- Two of these hang the fixed rear axle below a garden cart's bed.
- Datum: the axle's centreline. The axle is a 16 mm steel bar that crosses the leg and is welded to it on the inboard side.
- Top: the underside of a 4 mm steel plate, 180 mm above the datum, to which the leg is welded.
- Outboard: a wheel spacer, 22 mm outside diameter, bears against the leg round the axle.
- Room: bolt heads under the plate, 28 mm ahead of and behind the leg's centre, with 16 mm washers. A spanner must reach them.
- Load: a kerb knock pushes the axle rearward with 1,006 N at one leg. Weight adds up to 1.2 kN along it.
- Ground is 128 mm below the datum; the cart crosses wet grass.
- 60,000 a year.

The kerb knock bends the leg most where it meets the plate: 1,006 N x 180 mm = 181 N m. A 25 mm square tube with a 1.5 mm wall has a section modulus of about 974 mm³, so it sees 186 MPa against 235 for S235.

At 25 mm wide it leaves 7.5 mm to the bolts' washers. Its outer side is flat over 19 mm, which seats most of the spacer's end, and the weld stays on the inboard side so that the spacer seats.

The tube is 200 mm long, which puts 20 mm below the axle's centre and leaves about 12 mm of wall under the hole. The foot is still 108 mm above the ground. The 16.2 mm hole goes through both walls, so the axle slides through and is held square for welding.

Both ends are sawn square, since the top butts against a flat plate. Drilling is the only other step before welding and black powder coat.

CAD program (FreeCAD, mm):

```python
"""Rear leg, lying along x: top at +x, origin at mid-length. The axle's centreline runs along z at x = -80."""

import FreeCAD as App
import Part
from FreeCAD import Vector

BED_Z = 345
RAIL_T = 2
BOX, BOX_T, BOX_R = 25, 1.5, 3  # square tube: side, wall, outer corner radius
FLOOR_T = 2
MESH_Z = BED_Z - RAIL_T - FLOOR_T
UNDER_Z = MESH_Z - BOX
TYRE_R = 128
AXLE_HOLE = 16.2
PLATE_T = 4
PLATE_Z = UNDER_Z - PLATE_T
LEG_FOOT = TYRE_R - 20
REAR_LEG_L = PLATE_Z - PLATE_T - LEG_FOOT


def rounded_bar(size, corner, length):
    """Along x."""
    bar = Part.makeBox(length, size, size, Vector(-length / 2, -size / 2, -size / 2))
    edges = [e for e in bar.Edges if abs(e.tangentAt(e.FirstParameter).x) > 0.9]
    return bar.makeFillet(corner, edges)


def square_tube(size, wall, corner, length):
    """Along x."""
    bore = size - 2 * wall
    inner = rounded_bar(bore, corner - wall, length)
    return rounded_bar(size, corner, length).cut(inner)


axle = Part.makeCylinder(
    AXLE_HOLE / 2,
    BOX + 2,
    Vector(TYRE_R - LEG_FOOT - REAR_LEG_L / 2, 0, -BOX / 2 - 1),
)
result = square_tube(BOX, BOX_T, BOX_R, REAR_LEG_L).cut(axle)
Part.show(result)
```
